A handleless door closes the left compartment of a television cabinet. It needs an oak look to match the rest of the front, and level flutes like those of the other two doors. 2,000 are made a year.

Taking the cabinet's left outer face and the opening's half height as datum:

- A pillar's edge stands 400 mm to the right. The carcass is 330 mm high.
- Two bought hinges sit at heights ±80. Each needs a 35 mm cup bore for a cup 9.5 mm deep, centred 21.5 mm from the door's edge. Two 3.5 x 15 screws go through the cup's 2 mm flange, 48 mm apart and 27.5 mm from the edge.
- A magnetic push latch meets the door 347 mm to the right, 139 mm up. It needs a 15 mm steel disc, 1 mm thick, held by a 3 x 12 countersunk screw.
- A child of 25 kg may hang 100 mm from the free edge, which puts about 450 N on each hinge.

I make the door 396 x 327 mm, which leaves 2.5 mm to the pillar and 1.5 mm to the carcass's outline. It is 18 mm MDF, which is solid enough to flute. It is coated afterwards, because the flutes cut through any facing.

Eight ridges give a pitch of about 41 mm. The valleys leave 13.5 mm of board, so the cup bores stop at 10 mm and leave 3.5. Each cup lies under a valley. Its screws, 24 mm to either side, then fall near ridges, where their 13.5 mm pilots still leave about 3 mm. The screws' hold under the 450 N is to be tested.

The disc's pilot is 11 mm deep, with a small countersink for the part of the screw's head that comes through the disc. The back is bored first. Then the door is turned over onto a wedge, and each flat flank is faced in one pass.

The part in FreeCAD (millimetres):

```python
"""Left door. x runs to the right from its hinged edge, which lies 1.5 mm right of the cabinet's left outer face; its back is y = 0, its half height z = 0."""

import FreeCAD as App
import Part
from FreeCAD import Vector

WIDTH = 1600
HEIGHT = 450
BOARD = 18
BASE_H = 120  # floor to the underside of the carcass
INSIDE_H = HEIGHT - BASE_H - 2 * BOARD
PILLAR_X = 340
PILLAR_W = 120
FLUTE_DEPTH, FLUTE_BLEND = 4.5, 9
DOOR_GAP, REVEAL, DOOR_RIDGES = 2.5, 1.5, 8  # a shut door's gap to a pillar and to the carcass's outline
DOOR_H = HEIGHT - BASE_H - 2 * REVEAL
SIDE_DOOR_W = WIDTH / 2 - REVEAL - PILLAR_X - PILLAR_W / 2 - DOOR_GAP
HINGE_ZS = (-80, 80)
CUP_D, CUP_X, CUP_SCREW_X, CUP_SCREW_PITCH = 35, 21.5, 27.5, 48
CUP_BORE = 10  # a shallow cup, since it lies under a flute's valley
LATCH_X = 53
LATCH_D = 16
STRIKE_T = 1
STRIKE_IN, STRIKE_Z = LATCH_X - DOOR_GAP, (INSIDE_H - LATCH_D) / 2
SHORT_PILOT = 2.5
SHORT_PILOT_DEPTH = 13.5
STRIKE_SCREW, STRIKE_PILOT, STRIKE_PILOT_DEPTH = (3, 12), 2, 11


def pairs(x, pitch):
    """Screw places of both hinges: (up, across)."""
    return [(z + side * pitch / 2, x) for z in HINGE_ZS for side in (-1, 1)]


def fluted_board(width, ridges, length):
    """Flat back on y = 0, V ridges with eased crests toward -y."""
    zigzag = [(width * (k / ridges - 1) / 2, -BOARD if k % 2 else FLUTE_DEPTH - BOARD) for k in range(2 * ridges + 1)]
    outline = [(width / 2, 0), (-width / 2, 0), *zigzag, (width / 2, 0)]
    profile = Part.Face(Part.makePolygon([Vector(0, y, z) for z, y in outline]))
    board = profile.extrude(Vector(length, 0, 0))
    crests = [e for e in board.Edges if e.CenterOfMass.y < -BOARD + 0.01]
    return board.makeFillet(FLUTE_BLEND, crests)


def bore(z, x, diameter, depth):
    """Round cutter from the door's back toward -y."""
    return Part.makeCylinder(diameter / 2, depth, Vector(x, 0, z), Vector(0, -1, 0))


width = SIDE_DOOR_W

cutters = [bore(z, CUP_X, CUP_D, CUP_BORE) for z in HINGE_ZS]
cutters += [bore(z, x, SHORT_PILOT, SHORT_PILOT_DEPTH) for z, x in pairs(CUP_SCREW_X, CUP_SCREW_PITCH)]

sink_r = STRIKE_SCREW[0] - STRIKE_T
cutters.append(bore(STRIKE_Z, width - STRIKE_IN, STRIKE_PILOT, STRIKE_PILOT_DEPTH))
cutters.append(Part.makeCone(sink_r, 0, sink_r, Vector(width - STRIKE_IN, 0, STRIKE_Z), Vector(0, -1, 0)))

door = fluted_board(DOOR_H, DOOR_RIDGES, width)
for cutter in cutters:
    door = door.cut(cutter)

result = door
Part.show(result)
```
